This part closes the top of a buoy's hull, holds five solar panels down and carries the electronics and a clear cover. Sun and salt water; 1,500 a year. Heights are from the hull's flat top.

Below: a 152 mm mouth with a rebate, 157.4 mm × 5.2 deep, holding a 150 × 4 O-ring that you squeeze by a quarter. M5 inserts sit in the hull at radius 90.5, midway between the panels. The panels slope at 51°; their upper edges lie 93.3 mm from the axis at height −2.4, and must not slide up by more than 1 mm. Foam behind each panel presses it outward, and a lip on the hull hooks over its lower edge. Between the panels, the hull's ribs taper out under the ring's corners; at 7 mm below the hull's top they still reach about 112 mm from the axis.

Inside: an electronics box drops through, 109 mm across at its widest but only 88 mm wide in line with its lid's screws. Its 116 mm lid rests at height 10, with M4 screws 52 mm either side of the axis, and must go in one way only.

Above: the cover lands at height 10, with M5 screws at radius 78 over the panels. Its ring gasket straddles a wall at radius 64, 2.6 mm thick, topping out at height 26. The cover's sleeve, 120.8 mm outside, reaches down inside that wall to height 12, and the cover too must go on one way only.

ASA stands sunlight, and the shape suits an injection mould without slides: its walls draft up or down from a parting at the skirt's lower edge. The general wall is 3 mm.

A spigot of 151.4 mm enters the mouth and leaves 3 mm for the 4 mm cord. Because the squeeze is radial, it survives the ring bowing between its screws. The five screw bosses land on the hull, so tightening does not change the seal.

The skirt hangs 7 mm below the hull's top and covers about 6 mm of each panel. Four ribs under it stand 0.8 mm above each panel's end and stop it sliding out.

The 112 mm bore passes the box and leaves a narrow lip for the lid, with two lugs for its screws. One rib inside the collar, up to height 21.5, keys the lid and the cover's sleeve; both need a notch for it. The collar itself carries the gasket. Cover and lid screws go into stainless inserts, since they are undone often.

CAD program (CadQuery, mm):

```python
"""Clamping ring."""

import math
import cadquery as cq

SIDES = 5
PITCH = 360 / SIDES
FACES = [k * PITCH for k in range(SIDES)]  # turns from the front, which faces -y
CORNERS = [a + PITCH / 2 for a in FACES]
SLOPE = 51
HULL_TOP = 276
PANEL_L = 136
PANEL_T = 5
PANEL_FLAT, PANEL_Z = 178.5, 167.6  # the line at a panel's lower edge from which its seat and lip are set out
SEAT_DEPTH = 7.8
PAD_FITTED = 3.3
PANEL_LIFT = PAD_FITTED + PANEL_T - SEAT_DEPTH  # the pad presses the panel out against its lip and the ring
DRAFT, SLEEVE_DRAFT = 1, 0.7
CROWN_FLAT, CROWN_R, CROWN_TOP_R, CROWN_SLOPE = 98.6, 31, 20, 53  # ring and cover share one outer skin
RING_WALL, RING_LOW, RING_WIDE, RING_DECK, RING_TOP = 3, -7, -5, 10, 13.5
RING_STEP_W, RING_PAD_AT, RING_NOTCH_R, RING_NOTCH_AT, SKIRT_R = 76, 78, 10.5, 117.5, 22
BEAD_OUT, BEAD_W, BEAD_EDGE = 1, 3.5, 0.9  # runs along the ring's lower edge and over its arches
RING_SCREW_AT, RING_POCKET_D, RING_SEAT, RING_BOSS_D = 90.5, 11, 3.5, 16
RING_BORE, RIB_T = 112, 2
COLLAR_R, COLLAR_T, COLLAR_TOP = 64, 2.6, 26
SPIGOT_D, SPIGOT_T, SPIGOT_LOW, SPIGOT_LEAD = 151.4, 2.4, -10, (1.2, 3)
KEEPER_R, KEEPER_T, BOSS_LOW = 78.2, 1.8, 2.4
RING_BLEND, KEEPER_BLEND = RING_WALL / 2, 0.6  # inside corners, and the floor of the groove between spigot and keeper
STOPS_AT, STOP_T, STOP_L, STOP_BACK, STOP_PLAY = [-36, -14, 14, 36], 1.5, 6, 89, 0.8  # ribs under the skirt, against each panel's upper end
KEY_TURN = FACES[2]
KEY_W = 2.4
KEY_TOP = 21.5
COVER_TOP = 34
COVER_SCREW_AT = 78
COVER_BOSS_D = 12
LID_SCREW_AT, LID_BOSS_D = 52, 10
COVER_INSERT = (5, 7, 5)
LID_INSERT = (4, 5.6, 5)
INSERT_ROOM = 1.2
M5_CLEAR = 5.8


def tan(angle):
    return math.tan(math.radians(angle))


def sin(angle):
    return math.sin(math.radians(angle))


def turned(shape, angles):
    """Copies of the shape, turned about the ring's axis."""
    copies = [shape.rotate((0, 0, 0), (0, 0, 1), a).val() for a in angles]
    return cq.Workplane().newObject(copies).combine()


def circles(body, z):
    """The full circles that lie flat at this height, smallest first."""
    return (
        body.edges("%CIRCLE")
        .filter(lambda e: e.IsClosed() and abs(e.Center().z - z) < 1e-3)
        .sort(lambda e: e.radius())
    )


def crossings(body, *parts):
    """The edges where the faces of the parts cross, which no part has by itself."""
    own = cq.Compound.makeCompound([e for part in parts for e in part.edges().vals()])
    return body.edges().filter(
        lambda e: own.distance(cq.Vertex.makeVertex(*e.positionAt(0.4).toTuple())) > 1e-3
    )


def rounded(points, radius, z):
    """A closed outline at this height, with all its corners rounded."""
    outline = cq.Wire.makePolygon([cq.Vector(x, y, z) for x, y in points], close=True)
    face = cq.Face.makeFromWires(outline)
    return face.fillet2D(radius, face.Vertices()).outerWire()


def lofted(*sections):
    return cq.Workplane(obj=cq.Solid.makeLoft(list(sections), True))


def revolved(*points):
    """A profile of (radius, z) points, revolved about z."""
    return cq.Workplane("XZ").polyline(points).close().revolve(360, (0, 0, 0), (0, 1, 0))


def pentagon(flat, radius, z):
    reach = flat / math.cos(math.pi / SIDES)
    angles = [math.radians(90 + a) for a in FACES]
    return rounded([(reach * math.cos(a), reach * math.sin(a)) for a in angles], radius, z)


def peg(d, start, end, draft=DRAFT):
    """A boss or core pin that is d across at start and widens toward end."""
    wide = d / 2 + abs(end - start) * tan(draft)
    corners = [(0, start), (d / 2, start), (wide, end), (0, end)]
    return revolved(*corners[:: 1 if end > start else -1])


def round_wall(radius, thickness, tip, root):
    """A drafted ring that has this thickness at its tip."""
    half, more = thickness / 2, abs(root - tip) * tan(DRAFT)
    corners = [(radius - half, tip), (radius + half, tip), (radius + half + more, root), (radius - half - more, root)]
    return revolved(*corners[:: 1 if root > tip else -1])


def block(length, width, radius, start, end, draft=DRAFT):
    """A rib or window core that has these sizes at start and widens toward end."""
    more = abs(end - start) * tan(draft)
    sections = []
    for z, grow in ((start, 0), (end, more)):
        x, y = length / 2 + grow, width / 2 + grow
        sections.append(rounded([(-x, -y), (x, -y), (x, y), (-x, y)], radius + grow, z))
    return lofted(*sections)


PANEL_SEAT = (
    cq.Location((0, -PANEL_FLAT, PANEL_Z))
    * cq.Location((0, 0, 0), (1, 0, 0), SLOPE)
    * cq.Location((0, 0, -SEAT_DEPTH))
)
PANEL_FACE = PANEL_SEAT * cq.Location((0, 0, PAD_FITTED + PANEL_T))


def crown_section(z, inset=0, land=0):
    """The skin at this height; with a land, its outline that much lower, as the foot of an upright edge."""
    step = inset / sin(CROWN_SLOPE) - land * tan(DRAFT)
    radius = CROWN_R + (CROWN_TOP_R - CROWN_R) * (z - RING_WIDE) / (COVER_TOP - RING_WIDE)
    return pentagon(CROWN_FLAT - (z - RING_WIDE) / tan(CROWN_SLOPE) - step, radius - step, z - land)


def skirt_section(z):
    """The inside of the ring's skirt, which lies on the five panels."""
    return pentagon(PANEL_FLAT + PANEL_LIFT / sin(SLOPE) - (HULL_TOP + z - PANEL_Z) / tan(SLOPE), SKIRT_R, z)


def side_steps(grow):
    """The ring is lower along its sides and round its collar than at its corners."""
    half, low = RING_STEP_W / 2 + grow, RING_DECK - grow
    step = (
        cq.Workplane("XZ")
        .polyline([(-half, low), (half, low), (half + 3, low + 8), (-half - 3, low + 8)])
        .close()
        .extrude(CROWN_FLAT + 10)
    )
    return turned(step, FACES).union(peg(2 * (RING_PAD_AT + grow), low, low + 8, 20))


def hanging_sleeve(d, thickness, lead, tip, root):
    """A tube that hangs from root. It is d across above its lead-in cone, and has little draft."""
    (less, rise), inner, more = lead, d / 2 - thickness, (root - tip) * tan(SLEEVE_DRAFT)
    return revolved(
        (inner, tip),
        (d / 2 - less, tip),
        (d / 2, tip + rise),
        (d / 2 + (root - tip - rise) * tan(SLEEVE_DRAFT), root),
        (inner - more, root),
    )


def panel_stop():
    """A rib whose foot lies square to the slope, just above a panel's upper end."""
    end = (
        cq.Location((0, 0, -HULL_TOP))
        * PANEL_FACE
        * cq.Location((0, PANEL_L + STOP_PLAY, 0))
        * cq.Location((0, 0, 0), (1, 0, 0), -90)
    )
    above = cq.Workplane(cq.Plane(end)).rect(10 * STOP_L, 10 * STOP_L).extrude(10 * STOP_L)
    rib = block(STOP_T, STOP_L, 0.5, RING_LOW + 1.2, RING_TOP)
    return rib.translate((0, -STOP_BACK - STOP_L / 2, 0)).intersect(above)


def key(play=0, draft=DRAFT):
    """The rib inside the collar; with play, the notch that passes over it."""
    inner = RING_BORE / 2 + 0.4 - 3 * play
    rib = block(KEY_W + 2 * play, COLLAR_R - inner, 0.5, KEY_TOP + play, RING_DECK, draft)
    return turned(rib.translate((0, -(inner + COLLAR_R) / 2, 0)), [KEY_TURN])


def ring_skin(inset):
    return lofted(
        crown_section(RING_WIDE, inset, RING_WIDE - RING_LOW),
        crown_section(RING_WIDE, inset),
        crown_section(RING_TOP, inset),
    )


def ring_bead():
    arch = peg(2 * (RING_NOTCH_R + BEAD_W), RING_TOP - RING_LOW, 0, 5).translate((0, -RING_NOTCH_AT, 0))
    band = (
        cq.Workplane()
        .circle(RING_NOTCH_AT)
        .extrude(BEAD_W)
        .union(turned(arch, CORNERS))
        .translate((0, 0, RING_LOW))
    )
    skin = ring_skin(-BEAD_OUT)
    bead = band.intersect(skin)
    return crossings(bead, band, skin).filter(lambda e: e.Center().z > RING_WIDE + 0.1).fillet(BEAD_EDGE)


def insert_hole(size):
    _, d, length = size
    return peg(d - 0.1, RING_DECK - length - INSERT_ROOM, RING_DECK, DRAFT / 2)


under = RING_DECK - RING_WALL
spigot = hanging_sleeve(SPIGOT_D, SPIGOT_T, SPIGOT_LEAD, SPIGOT_LOW, under + 1)

# the room under the ring
skirt = lofted(skirt_section(RING_LOW - 1), skirt_section(RING_TOP - RING_WALL))
skirt = skirt.faces(">Z").edges().fillet(RING_BLEND)
steps = side_steps(RING_WALL)
room = skirt.cut(steps)
room = crossings(room, skirt, steps).fillet(RING_BLEND)
room = room.cut(spigot)
room = room.cut(round_wall(KEEPER_R, KEEPER_T, 0, RING_TOP))  # shuts the O-ring's rebate
room = circles(room, under)[1:3].fillet(KEEPER_BLEND)
room = circles(room, under)[[0, -1]].fillet(RING_BLEND)
room = room.cut(turned(peg(COVER_BOSS_D, BOSS_LOW, RING_TOP).translate((0, -COVER_SCREW_AT, 0)), FACES))
for x in STOPS_AT:
    room = room.cut(turned(panel_stop().translate((x, 0, 0)), FACES))
# these bosses land on the hull
room = room.cut(turned(peg(RING_BOSS_D, 0, RING_TOP).translate((0, -RING_SCREW_AT, 0)), CORNERS))
rib = block(RIB_T, RING_SCREW_AT - RING_BORE / 2 - 6, 0.5, BOSS_LOW + 1, RING_TOP)
room = room.cut(turned(rib.translate((0, -(RING_BORE / 2 + RING_SCREW_AT) / 2, 0)), CORNERS))

ring = (
    ring_skin(0)
    .union(ring_bead())
    .cut(side_steps(0))
    .cut(room)
    .union(spigot)
    .union(round_wall(COLLAR_R, COLLAR_T, COLLAR_TOP, under + 1))
)
ring = circles(ring, RING_DECK).fillet(RING_BLEND)
ring = ring.union(key()).cut(peg(RING_BORE, RING_DECK, RING_LOW))

# lugs for the box
lug_boss = peg(LID_BOSS_D, BOSS_LOW, RING_DECK).translate((LID_SCREW_AT, 0, 0))
lug_arm = block(LID_BOSS_D, LID_BOSS_D - 2, 1, under, RING_DECK).translate((LID_SCREW_AT + LID_BOSS_D / 2, 0, 0))
ring = (
    ring.union(turned(lug_boss, [0, 180]))
    .union(turned(lug_arm, [0, 180]))
    .cut(turned(insert_hole(LID_INSERT).translate((LID_SCREW_AT, 0, 0)), [0, 180]))
    .cut(turned(insert_hole(COVER_INSERT).translate((0, -COVER_SCREW_AT, 0)), FACES))
)

# arches over the tips of the hull's ribs
ring = ring.cut(turned(peg(2 * RING_NOTCH_R, RING_LOW - 1, RING_TOP).translate((0, -RING_NOTCH_AT, 0)), CORNERS))

pocket = peg(RING_POCKET_D, RING_SEAT, RING_TOP + 1).translate((0, -RING_SCREW_AT, 0))
screw = cq.Workplane().circle(M5_CLEAR / 2).extrude(RING_TOP).translate((0, -RING_SCREW_AT, 0))
ring = ring.cut(turned(pocket, CORNERS)).cut(turned(screw, CORNERS))

result = ring
```
